This carrier joins two LC plugs, anchors the cable and lets one thumb press free both latches. Millimetres: y back from the plug noses, z up from their axes at x±3.125.

Plug bores are 3.45 square at y12.55, narrow 1.2° a side forward and flare 10° to y13.4. Side windows 1.6 high and a 2.5 wide bottom window end at y9.6; bottom split 1.8 wide. Tenons 0.8 wide, 2.6 apart, reach y14.6. Springs, 2.1 across, seat at y11.05; flanges stop at y6.85. Their guide tubes, 1.2 across, slide back as far as y13.85. Latch tips (y13.4, z6.9, 2.3 wide) drop 4.

Two fibres run to a grooved 2.8 post starting at y26. Behind y15.4 the cover's room is 10.6 by 4.2, open above to y21.6, with 1.0 high side windows from y19.3 at z±1.45 and a 2.0 wide bottom one from y17.3. Its two side tongues, 3.2 high, reach forward to y13.8.

Pull 50 N; 15 N sideways at y37, port mouth y12.1; -20 to 60 °C; V-0; 1,000,000 yearly.

One moulding in PA6 V0 can be both rigid carrier and sprung trigger, and can be moulded round the post so that its grooves take the 50 N.

Each plug sits on a closed square stub, 3.39 mm wide, with a 2.25 mm spring pocket. The side load bends each stub with 15 × 25/2 = 188 Nmm, about 30 MPa. That is near the yield of damp PA6 at 60 °C, so it must be tested hot. A key under the stub fills the plug's split, and rigid barbs catch in the windows. Mortises hold the tenons together.

The thumb pad is 8.6 mm wide, enough for both latch tips. Its 0.5 mm leaf starts in a trough, which lengthens it. Pockets in the front wall take the sinking tips.

Behind the stubs a chamber, open underneath, lets the fibres be led in and bow freely. Four ramped barbs and a lug below hold the cover.

CAD program (FreeCAD, mm):

```python
"""Trigger clip."""

import FreeCAD as App
import Part
from FreeCAD import Vector
from math import radians, sqrt, tan

DRAFT = 0.6
PLAY, CLEAR = 0.1, 0.2
PITCH = 6.25
PLUG_W = 4.47
PLUG_R = 0.4
PLUG_L = 13.4
LATCH_EDGE = 0.15
CATCH_Y = 8.6
TIP_Y = 13.4
TIP_Z = 6.9
WINDOW_Y, WINDOW_L, WINDOW_H = 9.6, 1.2, 1.6
PLUG_BORE = 3.45
BORE_R = 0.3
FLARE = 0.15
SPLIT_W = 1.8
BORE_TAPER, FLARE_ANGLE = 1.2, 10
FLARE_L = FLARE / tan(radians(FLARE_ANGLE))
TENON_Y = PLUG_L - FLARE_L
TENON_END = 14.6
TENON_W = 0.8
FERRULE_Y, FERRULE_FREE = CATCH_Y - 10.4, 4.95
TRAVEL = 1.3
FLANGE_Y = FERRULE_Y + FERRULE_FREE
HEAD_L = 2.4
SPRING_L = 5.5
SPRING_Y = FLANGE_Y + HEAD_L
STUB_Y, STUB_W, POCKET_D, STUB_BORE = SPRING_Y + TRAVEL, PLUG_BORE - 0.06, 2.25, 1.5
SIDE_BARB, KEY_BARB, BARB_H, KEY_Z = 0.25, 0.3, WINDOW_H - PLAY, (PLUG_W - PLUG_BORE + STUB_W) / 2
GUSSET_Y = 12.3  # behind the 12.1 that goes into the port
BODY_W, BODY_H, BODY_R, WALL = 12.6, 6.2, 1.0, 1.0
MOUTH_Y = 15.4
DECK_Y = 21.6
TONGUE_H = 3.2
EYE_Y, EYE_L, EYE_H, EYE_Z = 19.3, 1.7, 1.0, 1.45
ROOM_W = BODY_W - 2 * WALL
ROOM_H = BODY_H - 2 * WALL
BARB = 0.25
CLIP_Y, PLATE_Z, PLATE_EDGE, NOTCH_W, NOTCH_L, TIP_ROOM = PLUG_L + CLEAR, 2.7, 0.3, 1.0, 1.2, 0.9
TRIGGER_W = 8.6
TRIGGER_T = 0.5
LIP_Y, LIP_T = 12.7, 0.6
CROWN, PAD_END, BELLY = (14.5, 7.8), (16.2, 7.3), (15.0, 5.6)
CLIP_W, CLIP_H = ROOM_W - 2 * CLEAR, ROOM_H - 2 * CLEAR
BACK, BEND, FOOT = (17.0, 6.55), (19.9, 4.9), (DECK_Y - CLEAR, CLIP_H / 2 + CLEAR)
WAIST_Y, POST_Y, CLIP_END, TAIL_W, SIDE_T, CHAMBER_Z = 22.5, 26.0, 28.2, 5.6, 0.9, 1.2
RIB_W, RIB_L, LUG_Y, LUG_L, LUG_W, LUG_H, TROUGH_Y = 2.0, 5.0, 17.4, 2.0, 1.6, 0.45, 19.4
POST_D, POST_L = 2.8, 5.8
GROOVE_D, GROOVE_W, ANCHOR_Z = 2.45, 0.5, (0.4, 1.3)


def both_sides(points):
    """The right half of an outline, followed by its mirror image."""
    return points + [(-x, y) for x, y in reversed(points)]


def at(y, z):
    """A point in the middle plane."""
    return Vector(0, y, z)


def polygon(points):
    """A closed outline with straight sides."""
    return Part.makePolygon(points + points[:1])


def arched(start, middle, end, *others):
    """A closed outline that begins with an arc and goes on with straight sides."""
    arc = Part.Arc(start, middle, end).toShape()
    return Part.Wire([arc] + Part.makePolygon([end, *others, start]).Edges)


def rounded(outline, corners, radius):
    """A flat outline with some of its corners rounded."""
    face = Part.Face(outline)
    normal = face.normalAt(0, 0)
    block = face.extrude(normal)
    edges = [
        edge
        for edge in block.Edges
        if any((edge.CenterOfMass - corner - normal * 0.5).Length < 1e-4 for corner in corners)
    ]
    block = block.makeFillet(radius, edges)
    base = min(block.Faces, key=lambda f: (f.CenterOfMass - corners[0]).dot(normal))
    return base.OuterWire


def box(width, length, height, x, y, z):
    """A box centred on x, that starts at y and z."""
    return Part.makeBox(width, length, height, Vector(x - width / 2, y, z))


def slab(points, bottom, top):
    """A plan drawn up from one height to another."""
    outline = polygon([Vector(x, y, bottom) for x, y in points])
    return Part.Face(outline).extrude(Vector(0, 0, top - bottom))


def spread(profile, width):
    """A side profile drawn out to both sides."""
    face = Part.Face(profile).translated(Vector(-width / 2, 0, 0))
    return face.extrude(Vector(width, 0, 0))


def tapered(outline, direction, angle):
    """An outline drawn out into a solid that narrows on all sides."""
    inset = direction.Length * tan(radians(angle))
    end = Part.Face(outline).makeOffset2D(-inset).Wires[0]
    return Part.makeLoft([outline, end.translated(direction)], True, True)


def drafted(profile, width):
    """A side profile drawn out to both sides, with draft from the middle."""
    right = tapered(profile, Vector(width / 2, 0, 0), DRAFT)
    left = tapered(profile, Vector(-width / 2, 0, 0), DRAFT)
    return right.fuse(left)


def rounded_square(width, y, radius):
    half = width / 2
    corners = [Vector(x, y, z) for x, z in ((half, half), (-half, half), (-half, -half), (half, -half))]
    return rounded(polygon(corners), corners, radius)


def square_taper(width, rear, front):
    """A stub's outside: a rounded square, flared at the rear, that narrows toward the nose."""
    wide = rounded_square(width + 2 * FLARE, rear, BORE_R + FLARE)
    narrow = rounded_square(width, rear - FLARE_L, BORE_R)
    flare = tapered(wide, Vector(0, -FLARE_L, 0), FLARE_ANGLE)
    stem = tapered(narrow, Vector(0, -(rear - FLARE_L - front), 0), BORE_TAPER)
    return flare.fuse(stem)


def key(width, front, rear, depth):
    """The round-nosed key under a stub."""
    outline = arched(
        Vector(width / 2, front + width / 2, 0),
        Vector(0, front, 0),
        Vector(-width / 2, front + width / 2, 0),
        Vector(-width / 2, rear, 0),
        Vector(width / 2, rear, 0),
    )
    return Part.Face(outline).extrude(Vector(0, 0, -depth))


def make_post():
    along = Vector(0, 1, 0)
    post = Part.makeCylinder(POST_D / 2, POST_L, Vector(0, POST_Y, 0), along)
    for z in ANCHOR_Z:  # for the clip's moulding
        start = Vector(0, POST_Y + z, 0)
        groove = Part.makeCylinder((POST_D + 1) / 2, GROOVE_W, start, along).cut(
            Part.makeCylinder(GROOVE_D / 2, GROOVE_W, start, along)
        )
        post = post.cut(groove)
    return post


def barbs(wall, height, bottom, top):
    """A pair of ramps that stand out past a wall of the plug, and catch behind its windows."""
    lead = WINDOW_Y - WINDOW_L + PLAY
    points = [(wall - PLAY, lead), (wall + height, WINDOW_Y - 0.25), (wall + height, WINDOW_Y)]
    return slab(both_sides(points), bottom, top)


def stub():
    # A closed square tube that bears flat on the plug's lips, and a key that fills the split, bears on the port's floor and ends in a gusset;
    # both have rigid barbs
    tube = square_taper(STUB_W, CLIP_Y, STUB_Y)
    nose = min(tube.Faces, key=lambda f: f.CenterOfMass.y)
    tube = tube.makeChamfer(LATCH_EDGE, nose.Edges)
    gusset = spread(
        polygon([at(GUSSET_Y, -KEY_Z), at(CLIP_Y, -BODY_H / 2), at(CLIP_Y, -KEY_Z)]),
        SPLIT_W - PLAY,
    )
    side_wall = PLUG_BORE / 2 - (PLUG_L - FLARE_L - WINDOW_Y) * tan(radians(BORE_TAPER))
    return (
        tube.fuse(key(SPLIT_W - PLAY, STUB_Y + CLEAR, CLIP_Y, KEY_Z))
        .fuse(gusset)
        .fuse(barbs(side_wall, SIDE_BARB, -BARB_H / 2, BARB_H / 2))
        .fuse(barbs(SPLIT_W / 2, KEY_BARB, -KEY_Z, 0))
    )


def stub_room():
    # The spring's pocket, and the bore for guide tube and fibre
    floor, end = SPRING_Y + SPRING_L, MOUTH_Y + PLAY
    mouth = STUB_BORE / 2 + (end - floor) * tan(radians(DRAFT))
    points = [(0, STUB_Y), (POCKET_D / 2, STUB_Y), (POCKET_D / 2, floor), (mouth, floor), (STUB_BORE / 2, end), (0, end)]
    outline = polygon([Vector(x, y, 0) for x, y in points])
    return Part.Face(outline).revolve(Vector(0, 0, 0), Vector(0, 1, 0), 360)


def chamber():
    # Open underneath, so that the fibres are led from the post past a rib into the stubs; they bow here when the ferrules are pushed back
    half = CLIP_W / 2 - SIDE_T
    outline = both_sides([
        (RIB_W / 2, MOUTH_Y + RIB_L),
        (RIB_W / 2, MOUTH_Y),
        (half, MOUTH_Y),
        (half, WAIST_Y),
        (TAIL_W / 2, POST_Y - PLAY),
    ])
    points = [Vector(x, y, -BODY_H / 2) for x, y in outline]
    plan = rounded(polygon(points), [points[0], points[-1]], 2 * PLUG_R)  # the rib's end
    room = tapered(plan, Vector(0, 0, BODY_H / 2 + CHAMBER_Z), DRAFT)
    # square to the post's mouth, which shuts on the mould here
    end = box(POST_D + CLEAR, 1, BODY_H / 2 + CHAMBER_Z, 0, POST_Y - 1, -BODY_H / 2)
    return room.fuse(end)


def make_trigger():
    """A thumb pad, whose belly cams the latches down, on a long, even leaf that rises from a trough behind the plate."""
    lip, sunk, front = TIP_Z + PLAY / 2, CLIP_H / 2 - CLEAR, CLIP_Y + PLATE_EDGE

    back = Part.Circle(at(*BACK), at(*BEND), at(*FOOT))
    centre = back.Center

    def inside(point):
        """The point on the leaf's inner face across from one on its back."""
        outer = at(*point)
        return outer + (centre - outer).normalize() * TRIGGER_T

    heel, root = inside(BACK), inside(FOOT)

    # Pad, from the lip to past its back
    crown = Part.Circle(at(LIP_Y, lip + LIP_T), at(*CROWN), at(*PAD_END))
    top = crown.Center
    pad_end = top.y + sqrt(crown.Radius ** 2 - (lip - top.z) ** 2)
    pad_wire = arched(at(LIP_Y, lip + LIP_T), at(*CROWN), at(pad_end, lip), at(LIP_Y, lip))
    pad = rounded(pad_wire, [at(LIP_Y, lip), at(LIP_Y, lip + LIP_T)], CLEAR)

    # Belly, a wedge that runs up into the pad
    height = PAD_END[1] - CLEAR

    def rise(y, z):
        """Where the line from the belly through a point comes to the wedge's top."""
        return at(BELLY[0] + (y - BELLY[0]) * (height - BELLY[1]) / (z - BELLY[1]), height)

    belly = rounded(
        polygon([at(*BELLY), rise(TIP_Y, lip), rise(heel.y, heel.z)]),
        [at(*BELLY)],
        PLUG_R,
    )

    # Leaf and the trough's floor
    leaf_top, leaf_end = BACK[1] + CLEAR, FOOT[0] + 1
    leaf_wire = arched(
        at(centre.y, centre.z + back.Radius - TRIGGER_T),
        inside(BEND),
        root,
        at(TROUGH_Y - 1, root.z),
        at(TROUGH_Y - 1, sunk),
        at(leaf_end, sunk),
        at(leaf_end, leaf_top),
        at(centre.y, leaf_top),
    )
    leaf = rounded(leaf_wire, [root], PLUG_R)

    # Plate, with the trough's sloping wall
    plate_end, drop = TROUGH_Y + 1, PLATE_Z - root.z
    plate = polygon([at(front, sunk), at(plate_end, sunk), at(plate_end, PLATE_Z), at(front, PLATE_Z)])
    before_trough = spread(
        polygon([
            at(CLIP_Y, PLATE_Z + drop),
            at(TROUGH_Y - PLATE_EDGE, PLATE_Z + drop),
            at(TROUGH_Y + 2 * PLATE_EDGE, PLATE_Z - 2 * drop),
            at(CLIP_Y, PLATE_Z - 2 * drop),
        ]),
        2 * TRIGGER_W,
    )

    # all but its back is formed from the sides, with draft
    above = 2 * PAD_END[1] - BACK[1]
    before_back = spread(
        arched(
            at(*BACK),
            at(*BEND),
            at(*FOOT),
            at(FOOT[0], 0),
            at(LIP_Y - 1, 0),
            at(LIP_Y - 1, above),
            at(2 * PAD_END[0] - BACK[0], above),
        ),
        2 * TRIGGER_W,
    )
    return (
        drafted(pad, TRIGGER_W)
        .fuse(drafted(belly, TRIGGER_W))
        .fuse(drafted(leaf, TRIGGER_W))
        .common(before_back)
        .fuse(drafted(plate, TRIGGER_W).common(before_trough))
    )


# Front wall, whose corners show above and below the cover's tongues
clip = box(BODY_W - 2 * PLAY, MOUTH_Y - CLIP_Y, BODY_H, 0, CLIP_Y, -BODY_H / 2)
clip = clip.makeFillet(BODY_R, [e for e in clip.Edges if abs(e.tangentAt(e.FirstParameter).y) > 0.9])
for x in (-BODY_W / 2, BODY_W / 2):
    clip = clip.cut(
        box(BODY_W - CLIP_W, 2 * CLIP_END, TONGUE_H + CLEAR, x, -CLIP_END, -(TONGUE_H + CLEAR) / 2)
    )
# room for the latches' tips
tips_z = PLATE_Z - PLATE_EDGE
clip = clip.cut(box(BODY_W, 2 * PLATE_EDGE, BODY_H, 0, CLIP_Y - PLATE_EDGE, tips_z))
clip = clip.cut(box(TRIGGER_W + CLEAR, 2 * CLIP_END, BODY_H, 0, CLIP_Y - CLIP_END, tips_z))

# Frame round the fibre chamber
frame_l = CLIP_END - MOUTH_Y + 1
frame = polygon([
    at(CLIP_END - frame_l, -CLIP_H / 2),
    at(CLIP_END, -CLIP_H / 2),
    at(CLIP_END, CLIP_H / 2),
    at(CLIP_END - frame_l, CLIP_H / 2),
])
frame_plan = slab(
    both_sides([(CLIP_W / 2, 0), (CLIP_W / 2, WAIST_Y), (TAIL_W / 2, CLIP_END)]), -BODY_H, BODY_H
)
clip = clip.fuse(drafted(frame, CLIP_W).common(frame_plan))
clip = clip.cut(chamber())

for x in (-PITCH / 2, PITCH / 2):
    clip = clip.fuse(stub().translated(Vector(x, 0, 0)))
    clip = clip.cut(stub_room().translated(Vector(x, 0, 0)))
    # mortises for the plug's tenons
    for side in (-1, 1):
        mortise = box(
            TENON_W + PLAY,
            TENON_END + CLEAR - TENON_Y,
            BODY_H,
            x + side * (SPLIT_W + TENON_W) / 2,
            TENON_Y,
            -STUB_W / 2 - BODY_H,
        )
        clip = clip.cut(mortise)

# Barbs for the cover's four side windows, and a lug for the one in its underside
root, crest, face = CLIP_W / 2 - PLAY, ROOM_W / 2 + BARB, EYE_Y + PLAY
barb = [(root, face), (crest, face), (crest, face + 0.3), (root, face + EYE_L)]
barb_half = EYE_H / 2 - 1.5 * PLAY
for z in (EYE_Z, -EYE_Z):
    for side in (1, -1):
        clip = clip.fuse(slab([(side * x, y) for x, y in barb], z - barb_half, z + barb_half))
root, crest = PLAY - CLIP_H / 2, -ROOM_H / 2 - LUG_H
clip = clip.fuse(
    spread(
        polygon([at(LUG_Y, root), at(LUG_Y, crest), at(LUG_Y + 0.4, crest), at(LUG_Y + LUG_L, root)]),
        LUG_W,
    )
)

clip = clip.fuse(make_trigger())
clip = clip.cut(box(NOTCH_W, 2 * NOTCH_L, BODY_R, 0, CLIP_Y - NOTCH_L, CLIP_H / 2))
# pockets that the latches' tips sink into
for x in (-PITCH / 2, PITCH / 2):
    clip = clip.cut(
        box(TRIGGER_W + CLEAR - PITCH, 2 * TIP_ROOM, BODY_R, x, CLIP_Y - TIP_ROOM, PLUG_W / 2 - PLAY)
    )

# Room of the post that it is moulded round
clip = clip.cut(make_post())

result = clip.removeSplitter()
Part.show(result)
```
